A mower's blade motor hangs in a holder that slides up and down through the tub's floor and keeps the wet out. Heights are from the motor's mounting face, upward positive.

- Motor: 57 across, 56 high, with a 25 mm pilot 2 deep and four M4 screws on a 40 mm circle.
- Below it a 15 × 26 × 7 seal runs on the blade hub, whose flange comes up to -12.
- The holder slides in a hole of 80.5 in the floor and a lip of 80.4 above it. Over the travel these touch it between 28 and 108.
- A foam wiper with a bore of 78, under the floor, closes the gap round the holder and rubs on it between 25 and 63. Bonded seals, 7 across, lie under the heads of the motor's screws.
- The lip has a notch 4.4 wide, reaching 42.9 from the axis, to stop rotation.
- An M8 brass insert, for a 9.6 mm hole, stands 56 from the axis on the notch's side, at 109 to 117. It carries the holder.
- A stump can push up with 200 N on the axis.
- Constantly wet grass. 4,000 a year.

Sliding play decides the material. Nylon that grows half a percent in wet grass gains 0.4 mm on 80, which is all the play there is. PBT takes up very little water, and with 30% glass it is stiff enough.

The body is a cup 80 mm across and 116 mm high, so its wall is still in the upper lip at the lowest setting. The outside has no draft, because a tapered wall would fit at one height only; two mould splits form it. The inside tapers instead, and the wall thins from 4.4 to 3.3 mm upward.

The floor is 3 mm thick. Under it a short sleeve takes the seal and ends 1.5 mm above the hub's flange.

An ear carries the insert. The 200 N acts 16 mm from the cup's wall, where the ear is 33 wide and 4 thick: 3,200 / 88 = 36 MPa. The wall takes this moment on over the same 33 mm, and a rim 2.3 thick would see about 3,200 / 29 = 110 MPa. PBT with 30% glass breaks at about 130, and half of that is the most to plan on, so the wall is 3.3 thick at the rim: 3,200 / 60 = 53 MPa. The motor leaves ample room for that. A boss gives the insert its full length. Below the ear, a 4 mm key runs down the wall and stays in the notch over the whole travel.

The part in CadQuery (millimetres):

```python
"""Motor cup. z = 0 lies 22 below the motor's mounting face; the ear points to -x."""

import cadquery as cq

WALL = 3
HEIGHT_INSERT = 9.6
INSERT_L = 8
CUP_D, CUP_FLOOR, EAR_Z, CUP_KEY, EAR_BOSS_D = 80, 19, 131, 4, 17
CUP_TOP, EAR_TOP = EAR_Z + 4, EAR_Z + INSERT_L
BLADE_MOTOR_PCD = 40
BLADE_MOTOR_PILOT = 25
HEIGHT_X = -56


def turned(profile):
    """A profile of corners (r, z), revolved about z."""
    return cq.Workplane("XZ").polyline(profile).close().revolve(360, (0, 0, 0), (0, 1, 0))


def insert_seat(d, deep):
    """A seat from z = 0 down, with a lead-in."""
    return turned([(0, 0), (d / 2 + 0.3, 0), (d / 2, -1), (d / 2, -deep), (0, -deep)])


def block(x0, x1, y0, y1, z0, z1):
    return cq.Workplane("XY").box(x1 - x0, y1 - y0, z1 - z0, centered=False).translate((x0, y0, z0))


r, top = CUP_D / 2, CUP_TOP
ear = (
    cq.Workplane("XY", origin=(0, 0, EAR_Z - 1))
    .polyline([(HEIGHT_X - 9, -8), (-30, -20), (-30, 20), (HEIGHT_X - 9, 8)])
    .close()
    .extrude(top - EAR_Z + 1)
    .edges("|Z")
    .edges("<X")
    .fillet(7)
)
ear = ear.intersect(
    cq.Workplane("YZ")
    .polyline([(-30, EAR_Z + 0.5), (-CUP_KEY, EAR_Z), (CUP_KEY, EAR_Z), (30, EAR_Z + 0.5), (30, top + 1), (-30, top + 1)])
    .close()
    .extrude(-80)
)
ear_boss = cq.Workplane("XY", origin=(HEIGHT_X, 0, top)).circle(EAR_BOSS_D / 2).extrude(EAR_TOP - top, taper=1)

bore = (
    turned([
        (0, CUP_FLOOR - 7.5),
        (13.1, CUP_FLOOR - 7.5),
        (12.9, CUP_FLOOR - 6.8),
        (12.8, CUP_FLOOR - 0.5),
        (BLADE_MOTOR_PILOT / 2 + 0.05, CUP_FLOOR - 0.5),
        (BLADE_MOTOR_PILOT / 2 + 0.05, CUP_FLOOR + WALL),
        (r - 4.4, CUP_FLOOR + WALL),
        (r - 3.3, top),
        (0, top),
    ])
    .edges("%CIRCLE")
    .edges(cq.selectors.RadiusNthSelector(-2))
    .fillet(1.5)
)
motor_screws = (
    cq.Workplane("XY", origin=(0, 0, CUP_FLOOR))
    .polarArray(BLADE_MOTOR_PCD / 2, 45, 360, 4)
    .circle(4.5 / 2)
    .extrude(WALL)
)

cup = (
    turned([
        (0, CUP_FLOOR - 7.5),
        (15.4, CUP_FLOOR - 7.5),
        (15.6, CUP_FLOOR),
        (r - 1, CUP_FLOOR),
        (r, CUP_FLOOR + 2),
        (r, top),
        (0, top),
    ])
    .union(ear)
    .union(ear_boss)
    .union(block(-r - 2.5, -r + 1, -CUP_KEY / 2, CUP_KEY / 2, EAR_Z - 41, EAR_Z + 1))
    .cut(bore)
    .cut(motor_screws)
    .cut(insert_seat(HEIGHT_INSERT, INSERT_L + 1).translate((HEIGHT_X, 0, EAR_TOP)))
)

result = cup
```
